- Carries one finger of a small air gripper; slides 3 inwards along x. Origin: middle of the robot plate; jaw open; mm.
- Finger: post 10 wide, 5 thick, centred at x 14.5; along y, M3 screw at z 45, 2.5 dowel at z 40.
- Guide: two fixed 3 mm rods along x, y ±2.75, z 31.7, ending at x 15.
- Channel: 6 wide, floor z 22.9; a bridge crosses the middle at z 34.3. The opposite jaw closes to x = 0.
- Drive: hardened tooth 2.5 thick at x 6.5, z 26.7 to 29.3, 40° from y (outward towards -y); moves from y 1.8 to -1.8 to close; 182 N.
- Along y: 2 mm stop pin at x 13.7, z 28.4; 2.5 mm screws at x 0 and 14.1, z 25.3.
- At the finger screw: 40 N up, 75 N sideways or outward.
- No metal injection moulding available; 6,000 yearly.

The tooth and rods rub on small areas, so the jaw must be hard: stainless 420, hardened. Without metal injection moulding, investment casting gives the post and long foot.

The foot reaches inwards under the bridge to x = 3.1, so 11.6 mm of it rides on the rods when open. Its two tracks, 3.04 mm across, are ground after hardening and end blind. Between them 2.46 mm of steel remains: under the post, 75 N sideways gives 75 x 13.3 x 6 / (10 x 2.46²) = 99 MPa.

The drive slot lies at 40° and is 2.65 mm wide and 2.8 mm deep, which leaves 0.3 mm above the tooth, and its mouths flare for assembly.

A gap 5 mm wide straddles the 2 mm stop pin, so its two walls set the 3 mm stroke. The outer wall is a lip that closes the channel's end, and a notch in it clears the screw when the jaw closes.

The part in FreeCAD (millimetres):

```python
"""Right jaw."""

import FreeCAD as App
import Part
from FreeCAD import Vector
from math import cos, radians, sin

CROSS_PITCH, CROSS_Z = 14.1, 25.3
ROD_Y = 2.75
ROD_Z = 31.7
STOP_D = 2
STOP_X = 13.7
ROCKER_W = 18
TOWER_W = 5
TOOTH_X = (ROCKER_W - TOWER_W) / 2
JAW_STROKE, JAW_GAP = 3, 19
JAW_T, JAW_TOP, JAW_R = 5, 49.1, 0.4
POST_W, POST_BLEND = 10, 2
POST_X = (JAW_GAP + POST_W) / 2
JAW_FOOT_TOP = 34
JAW_FOOT_X, JAW_FOOT_Z = JAW_STROKE + 0.1, 26.8
HEEL_Z, HEEL_CHAMFER = 23.2, 1.4
HEEL_X = 15  # the heel is cast thick and cut back to a lip
GAP_X, LIP_X, GAP_R = STOP_X - STOP_D / 2, STOP_X + STOP_D / 2 + JAW_STROKE, 0.5  # the stop pin meets these two walls
NOTCH_D, NOTCH_X = 2.8, CROSS_PITCH + JAW_STROKE + 0.2
FINGER_HOLE_D, FINGER_HOLE_Z = 3.2, 45  # clearance for M3 (ISO 273 fine)
FINGER_PIN_D, FINGER_PIN_Z = 2.5, 40  # H8 for an ISO 2338 dowel
FINGER_CHAMFER = 0.35
TRACK_D, TRACK_END = 3.04, 17.1  # plain guide on the rods; the cross screws set its play to 0.01 to 0.02, without preload
TRACK_RELIEF_D, TRACK_RELIEF_L = 3.3, 1.5  # run-out for the ball-ended tools
SLOT_W, SLOT_DEPTH, SLOT_ANGLE, SLOT_LEAD = 2.65, 2.8, 40, 0.5  # drive slot, angle from the y axis
SLOT_X = TOOTH_X + JAW_STROKE / 2
FINGER_HOLES = [(FINGER_HOLE_D, FINGER_HOLE_Z), (FINGER_PIN_D, FINGER_PIN_Z)]
SLOT_ALONG = Vector(sin(radians(SLOT_ANGLE)), -cos(radians(SLOT_ANGLE)), 0)  # of the right jaw, outward
SLOT_ACROSS = Vector(-SLOT_ALONG.y, SLOT_ALONG.x, 0)
SLOT_CORNER = (JAW_T - SLOT_W * SLOT_ACROSS.y) / 2 / SLOT_ACROSS.x - SLOT_LEAD  # along the slot, where its lead-in starts


def jaw_casting(track_stock=0):
    """The right jaw as cast: x = 0 in the middle of the post, z = 0 under the foot."""
    toe, heel, back = JAW_FOOT_X - POST_X, HEEL_X - POST_X, POST_W / 2
    top, instep, sole = JAW_TOP - JAW_FOOT_Z, JAW_FOOT_TOP - JAW_FOOT_Z, HEEL_Z - JAW_FOOT_Z
    points = [Vector(x, -JAW_T / 2, z) for x, z in [
        (-back - POST_BLEND, instep), (toe, instep), (toe, 0), (heel, 0), (heel, sole),
        (back - HEEL_CHAMFER, sole), (back, sole + HEEL_CHAMFER),
        (back, top), (-back, top), (-back, instep + POST_BLEND)]]
    bend = POST_BLEND * (1 - cos(radians(45)))
    blend = Part.Arc(points[-1], Vector(-back - bend, -JAW_T / 2, instep + bend), points[0]).toShape()
    outline = Part.Wire(Part.makePolygon(points).Edges + [blend])
    jaw = Part.Face(outline).extrude(Vector(0, JAW_T, 0))

    # Outside edges of the post and the instep
    edges = []
    for edge in jaw.Edges:
        c = edge.CenterOfMass
        if c.z > ROD_Z - JAW_FOOT_Z and c.x > toe + JAW_R and (abs(c.y) > JAW_T / 2 - 0.01 or c.z > top - 0.01):
            edges.append(edge)
    jaw = jaw.makeFillet(JAW_R, edges)

    # Mouths of the finger holes, on both flanks
    for d, z in FINGER_HOLES:
        for side in (-1, 1):
            jaw = jaw.cut(Part.makeCone(d / 2 + FINGER_CHAMFER, d / 2 - FINGER_CHAMFER, 2 * FINGER_CHAMFER,
                                        Vector(0, side * JAW_T / 2, z - JAW_FOOT_Z), Vector(0, -side, 0)))

    # Blind tracks for the guide rods, each with its run-out
    for side in (-1, 1):
        end = Vector(TRACK_END - POST_X, side * ROD_Y, ROD_Z - JAW_FOOT_Z)
        jaw = jaw.cut(Part.makeCylinder(TRACK_D / 2 - track_stock, TRACK_END, end, Vector(-1, 0, 0)))
        jaw = jaw.cut(Part.makeCylinder(TRACK_RELIEF_D / 2, TRACK_RELIEF_L, end, Vector(1, 0, 0)))
    return jaw


jaw = jaw_casting()

# Finger holes, and the notch that takes the outer cross screw when the jaw closes
for d, x, z in [(d, 0, z) for d, z in FINGER_HOLES] + [(NOTCH_D, NOTCH_X - POST_X, CROSS_Z)]:
    jaw = jaw.cut(Part.makeCylinder(d / 2, 2 * JAW_T, Vector(x, -JAW_T, z - JAW_FOOT_Z), Vector(0, 1, 0)))

# The gap that the stop pin runs in
gap = Part.makeBox(LIP_X - GAP_X, 2 * JAW_T, POST_W, Vector(GAP_X - POST_X, -JAW_T, SLOT_DEPTH - POST_W))
gap = gap.makeFillet(GAP_R, [e for e in gap.Edges if abs(e.CenterOfMass.y) < 0.01])
jaw = jaw.cut(gap)

# Inclined drive slot, with a lead-in at each mouth
w = SLOT_W / 2
flank = [(JAW_T, w), (-SLOT_CORNER, w), (-SLOT_CORNER - 1, w + 1), (-JAW_T, w + 1)]
points = [Vector(SLOT_X - POST_X, 0, 0) + SLOT_ALONG * u + SLOT_ACROSS * v
          for u, v in flank + [(-u, -v) for u, v in flank]]
slot = Part.Face(Part.makePolygon(points + points[:1])).extrude(Vector(0, 0, SLOT_DEPTH))
jaw = jaw.cut(slot)

result = jaw.removeSplitter()
Part.show(result)
```
